Each rear paw of a small toy dog rests on one loose acetal ball, 10 mm across, that must roll every way and never come out. Design the outer half of the left housing.

Take the ankle centre as datum, x to the tail, z up, y outward from the parting plane. The ball's centre is at (−2.5, −22.7) on that plane. The paw's shell has a round opening for the housing, 39.5 mm across about (−0.5, −5.5) and 10.7 mm deep. Two of its pegs, 3 mm in diameter, point inward at (13.5, −2) and (−8, 5), with shoulders at y 10.5 and tips 1.4 mm further in. The inner half closes from the dog's middle and is screwed from that side.

The ball may carry the whole toy, 7 N, on smooth floors with some dust and hair. We build 100,000 a year.

Splitting the housing through the ball's centre lets the ball be laid in and trapped without any snap. This half is an ABS moulding, a drum 39 mm across and 10.5 mm deep with 1.5 mm walls.

The seat is a sphere of 10.4 mm, so the ball has 0.2 mm all round. A thickened ring carries it down to 3.2 mm below the ball's centre. The opening there is 2 × √(5.2² − 3.2²) = 8.2 mm, too small for the ball. The ring is 4 mm high, so that its full 2 mm runs into the drum. A ring 2.4 mm high would stop short of the drum's curve at the front: at the parting only 0.3 mm of plastic would join the two, beside a sharp notch, and the ring could crack there. The drum's hollow is cut after the ring, which keeps the inside clear. Pressed up against its seat, the ball still stands 1.6 mm below the ring, enough for a smooth floor but little for carpet. A 1.6 mm rib above the ball takes the weight. The rest is hollow.

Two 4.8 mm posts take the screws, one close behind the ball, where a load would spread the halves, and one at the top. Two 3.1 mm holes fit the paw's pegs and stop the drum turning.

CAD program (CadQuery, mm):

```python
"""Left ball case outer."""

import math
import cadquery as cq

THIN = 1.5
DRAFT = 0.8  # degrees, on posts, ribs and bores
SMALL = 2.2  # tapping screws
PILOT = 1.75  # at the mouth
POST = 4.8
SPIGOT = 1.0  # a post enters its well this far
BALL, BALL_D = (-2.5, -22.7), 10
HOUSING, HOUSING_R, HOUSING_W = (-0.5, -5.5), 19.5, 10.5
CASE_SCREWS = ((10.3, -17.4), (1, 10.4))  # x, z
CASE_PEGS = ((13.5, -2), (-8, 5))
OUTWARD = (0, -1, 0)


def rod(start, way, diameter, length, draft):
    """A round boss or hole; with draft in degrees it grows along its way."""
    start, way = cq.Vector(*start), cq.Vector(*way)
    end_radius = diameter / 2 + length * math.tan(math.radians(draft))
    cone = cq.Solid.makeCone(diameter / 2, end_radius, length, start, way)
    return cq.Workplane(obj=cone.rotate(start, start + way, 37))  # keeps the seam off the parting


def drum(inset=0):
    """A housing half's outer shape, or with an inset its hollow."""
    body = rod((HOUSING[0], 1 + inset, HOUSING[1]), OUTWARD, 2 * (HOUSING_R - inset), HOUSING_W + 1, -1)
    return body.faces("<Y").edges().fillet(2.5 - inset)


# the ring, high enough to run into the drum's wall at the front
ring = rod((BALL[0], 0, BALL[1] - 3.2), (0, 0, 1), 12.6, 4, 20)
case = drum().union(ring).cut(drum(THIN))

# the rib stands in the hollow, so it comes after the cut
grow = HOUSING_W * math.tan(math.radians(DRAFT))
rib = (
    cq.Workplane("ZX", origin=(BALL[0], 1 - HOUSING_W, BALL[1] + BALL_D / 2 + 1))
    .rect(1.6 + 2 * grow, 9 + 2 * grow)
    .extrude(HOUSING_W, taper=DRAFT)
)
case = case.union(rib)

# the outer half lies toward -y of the parting
case = case.cut(cq.Workplane("XY").box(80, 20, 80, centered=(True, False, True)))

# screw posts, each cut back to a skin
for x, z in CASE_SCREWS:
    case = case.union(rod((x, SPIGOT, z), OUTWARD, POST, 12, DRAFT).intersect(drum(0.6)))

# ball seat
case = case.cut(cq.Workplane("XY", origin=(BALL[0], 0, BALL[1])).sphere(BALL_D / 2 + 0.2))

# holes for the paw's pegs
case = case.cut(
    cq.Workplane("XZ", origin=(0, 1.6 - HOUSING_W, 0))
    .pushPoints(CASE_PEGS)
    .circle(3.1 / 2)
    .extrude(2.6)
)

# screw holes
for x, z in CASE_SCREWS:
    start = (x, SPIGOT, z)
    case = case.cut(rod(start, OUTWARD, PILOT, 7 + SPIGOT, -DRAFT))
    case = case.cut(rod(start, OUTWARD, SMALL + 0.2, 0.35, -45))

result = case
```
